This is the part of a headphone that touches the skin: the outer cover of the soft ring round the ear, filled with foam. Heights are from the cup's baffle towards the head; insets are measured in from the cup's outline, an oval of 97 x 76 mm.

- A base plate, from inset 3.2 to 17 mm, holds the cover's edges against the baffle, where they must seal.
- The baffle has a pry notch that reaches in to inset 4.5 mm.
- The plate's hooks need insets 7 to 12 mm free.
- Ear opening: at least 55 x 35 mm.
- Stand at least 18 mm high, inside the cup's outline.
- Pressed on the head with 2 to 4.5 N for hours; sweat, glasses.
- Yearly: 100,000.

Long contact with skin and an airtight fit call for leatherette: polyurethane on a stretch knit, 0.5 mm thick. The knit lets it be stretched over a form into an oval ring without seams on the head side.

The ring stands 20.5 mm high. Its outer side starts 0.8 mm inside the cup's outline and leans inward, then turns into the head face with a broad 9 mm round that gives way to jaw and glasses. The inner edge is rounded at 4 mm, so the highest part stays near the ear. The inner wall is almost upright and leaves an opening of 61 x 40 mm.

Both edges wrap under the base plate, where they are bonded out of sight. The outer one reaches inset 6 mm, so 1.5 mm of it still seals behind the pry notch. The inner one ends at inset 15 mm. The strip between them stays open for the hooks.

CAD program (OpenSCAD, mm):

```openscad
// Cushion cover. The baffle's face lies at z = -9, and the head is towards -z.

$fn = 96;

END_R = 33; // an oval of four arcs, 97 x 76
END_Y = 15.5;
FLANK_X = 21.5;
FLANK_R = END_R + norm([FLANK_X, END_Y]);
CUSHION_Z = -9;
CUSHION_FACE = -29.5;
OPENING_INSET = 18;
LEATHER = 0.5;
GAP_X = -10.5;
GAP_WIDTH = 9;
ARC_STEPS = 48; // per arc of the oval

function heading(a, b) = atan2(b[1] - a[1], b[0] - a[0]);

// The arc that rounds a corner of a clockwise polygon, moved inwards by inset.
function corner(before, point, after, radius, inset) =
    let (
        normal = heading(before, point) + 90,
        turn = (heading(before, point) - heading(point, after) + 360) % 360,
        middle = normal - turn / 2,
        centre = point - radius / cos(turn / 2) * [cos(middle), sin(middle)],
        steps = max(8, ceil(turn * $fn / 360))
    )
    [for (i = [0 : steps])
        let (a = normal - turn * i / steps)
        centre + (radius - inset) * [cos(a), sin(a)]];

// A clockwise polygon; radii rounds its corners, in the same order.
function outline(points, radii, inset = 0) =
    let (n = len(points))
    [for (i = [0 : n - 1])
        each corner(points[(i + n - 1) % n], points[i], points[(i + 1) % n],
                    radii[i], inset)];

// Stations [centre, radius, angle] along one arc, without its end.
function curved(centre, radius, start, end) =
    [for (i = [0 : ARC_STEPS - 1])
        [centre, radius, start + (end - start) * i / ARC_STEPS]];

// A clockwise profile (-inset, z) led round the cup's oval.
module hoop(profile) {
    joint = atan2(END_Y, FLANK_X);
    stations = concat(
        curved([-FLANK_X, 0], FLANK_R, -joint, joint),
        curved([0, END_Y], END_R, joint, 180 - joint),
        curved([FLANK_X, 0], FLANK_R, 180 - joint, 180 + joint),
        curved([0, -END_Y], END_R, 180 + joint, 360 - joint)
    );
    n = len(profile);
    m = len(stations);

    polyhedron(
        points = [for (s = stations, p = profile)
            let (r = s[1] + p[0])
            [s[0][0] + r * cos(s[2]), s[0][1] + r * sin(s[2]), p[1]]],
        faces = [for (i = [0 : m - 1], k = [0 : n - 1])
            let (j = (i + 1) % m, l = (k + 1) % n)
            [i * n + k, j * n + k, j * n + l, i * n + l]],
        convexity = 10
    );
}

corners = [
    [-0.4, CUSHION_Z],
    [-2, -18],
    [-7.5, CUSHION_FACE],
    [0.5 - OPENING_INSET, CUSHION_FACE],
    [-OPENING_INSET, CUSHION_Z]
];
radii = [2.2, 20, 9, 4, 1];

outside = outline(corners, radii);
inside = outline(corners, radii, LEATHER);

// both edges wrap under the base plate
profile = concat(
    [[GAP_X + GAP_WIDTH / 2, CUSHION_Z]],
    outside,
    [[GAP_X - GAP_WIDTH / 2, CUSHION_Z],
     [GAP_X - GAP_WIDTH / 2, CUSHION_Z - LEATHER]],
    [for (i = [len(inside) - 1 : -1 : 0]) inside[i]],
    [[GAP_X + GAP_WIDTH / 2, CUSHION_Z - LEATHER]]
);

hoop(profile);
```
